A walking robot stands on this plate, which spreads the ankle's load over a rubber sole. With the point under the ankle as datum, the ankle bracket rests on top from 54 mm ahead to 40 mm behind, 50 mm wide, with M6 threads 17 mm to each side at 38 mm ahead and 33 mm behind. A shoe cover is fixed from below by three 2.9 mm screws, 26 mm to each side at 105 mm ahead and one in the middle 68 mm behind; the sole is 246 × 106 mm, its toe 166 mm ahead, and is glued on flat. The floor presses with up to 720 N at the toe; 40 are needed a year.

With the robot on its toe, the plate is a cantilever from the bracket's front edge. I mill it from 7075-T6, 10 mm thick and 234 × 94 mm, which leaves the sole 6 mm of overhang all round.

The toe half has a pocket 34 mm wide and 6 mm deep to save mass. The weakest section is where the pocket reaches its full width, just ahead of its rear corners and 90 mm from the sole's toe: 720 × 90 = 65 N m on two 10 mm rails joined by a 4 mm web gives about 65 MPa. The alloy yields near 500.

All screws enter from below and must not touch the floor or lift the sole. The M6 heads lie in 11 mm counterbores 6.5 mm deep, with 3.5 mm of metal under them; the shoe's screws are sunk to the same depth. The underside stays flat for the glue.

The model, in build123d:

```python
"""Foot plate. The origin is the ankle's centre, 59 mm above the plate's top; the toe points to -y."""

import math
from build123d import *

CLEAR = {2: 2.4, 2.5: 2.9, 3: 3.4, 4: 4.5, 5: 5.5, 6: 6.6, 8: 9}
ADD = Mode.ADD
CUT = Mode.SUBTRACT


def across(axis, level=0):
    """The sketch plane at a level along an axis, or along a plane's normal."""
    if isinstance(axis, Plane):
        return axis.offset(level)
    return {"x": Plane.YZ.offset(level), "y": Plane.XZ.offset(-level), "z": Plane.XY.offset(level)}[axis]


def polar(radius, angle):
    return radius * math.cos(math.radians(angle)), radius * math.sin(math.radians(angle))


def both(*spots):
    """The spots and their mirror images."""
    return [(side * u, *rest) for u, *rest in spots for side in (1, -1)]


def outline(*corners):
    """A sketch through corners (u, v) or (u, v, corner radius)."""
    with BuildSketch(mode=Mode.PRIVATE) as sketch:
        with BuildLine():
            Polyline(*(c[:2] for c in corners), close=True)
        make_face()
        for u, v, radius in (c for c in corners if len(c) == 3):
            fillet(sketch.vertices().sort_by_distance((u, v, 0))[0], radius)
    return sketch.sketch


def lobes(*circles):
    """A sketch wrapped round circles (u, v, radius), given anticlockwise; radius 0 is a corner."""
    spans = []
    for (u, v, r), (p, q, s) in zip(circles, circles[1:] + circles[:1]):
        out = math.degrees(math.atan2(q - v, p - u) - math.acos((r - s) / math.hypot(p - u, q - v)))
        spans.append((Vector(u, v) + Vector(polar(r, out)), Vector(p, q) + Vector(polar(s, out))))
    with BuildSketch(mode=Mode.PRIVATE) as sketch:
        with BuildLine():
            for (a, b), (c, _) in zip(spans, spans[1:] + spans[:1]):
                Line(a, b)
                if (c - b).length > 0.001:
                    TangentArc(b, c, tangent=b - a)
        make_face()
    return sketch.sketch


def oblong(u0, u1, v0, v1, radius=0):
    corner = (radius,) if radius else ()
    return outline((u0, v0, *corner), (u1, v0, *corner), (u1, v1, *corner), (u0, v1, *corner))


def pad(axis, a, b, sketch, mode=ADD):
    """The sketch extruded from level a to level b."""
    start, end = across(axis, a), across(axis, b)
    extrude(start * sketch, abs(b - a), dir=(end.origin - start.origin).normalized(), mode=mode)


def rounds(axis, a, b, d, spots=((0, 0),), mode=ADD):
    with BuildSketch(mode=Mode.PRIVATE) as sketch:
        with Locations(*(tuple(s[:2]) for s in spots)):
            Circle(d / 2)
    pad(axis, a, b, sketch.sketch, mode)


def holes(axis, a, b, d, spots=((0, 0),)):
    rounds(axis, a, b, d, spots, CUT)


FOOT_TOP = -59
FOOT_SCREWS = both((17, 33), (17, -38))
SHOE_SCREWS = (*both((26, -105)), (0, 68))


def footprint(inset):
    return lobes((14, 48, 32 - inset), (-14, 48, 32 - inset), (-12, -40, 41 - inset), (-9, -131, 35 - inset), (9, -131, 35 - inset), (12, -40, 41 - inset))


with BuildPart() as plate:
    pad("z", FOOT_TOP - 10, FOOT_TOP, footprint(6))
    pad("z", FOOT_TOP - 6, FOOT_TOP, oblong(-17, 17, -148, -66, 10), CUT)
    holes("z", FOOT_TOP - 10, FOOT_TOP, CLEAR[6], FOOT_SCREWS)
    holes("z", FOOT_TOP - 10, FOOT_TOP - 3.5, 11, FOOT_SCREWS)
    holes("z", FOOT_TOP - 10, FOOT_TOP, CLEAR[3], SHOE_SCREWS)
    holes("z", FOOT_TOP - 10, FOOT_TOP - 3.5, 6.5, SHOE_SCREWS)

result = plate.part
```
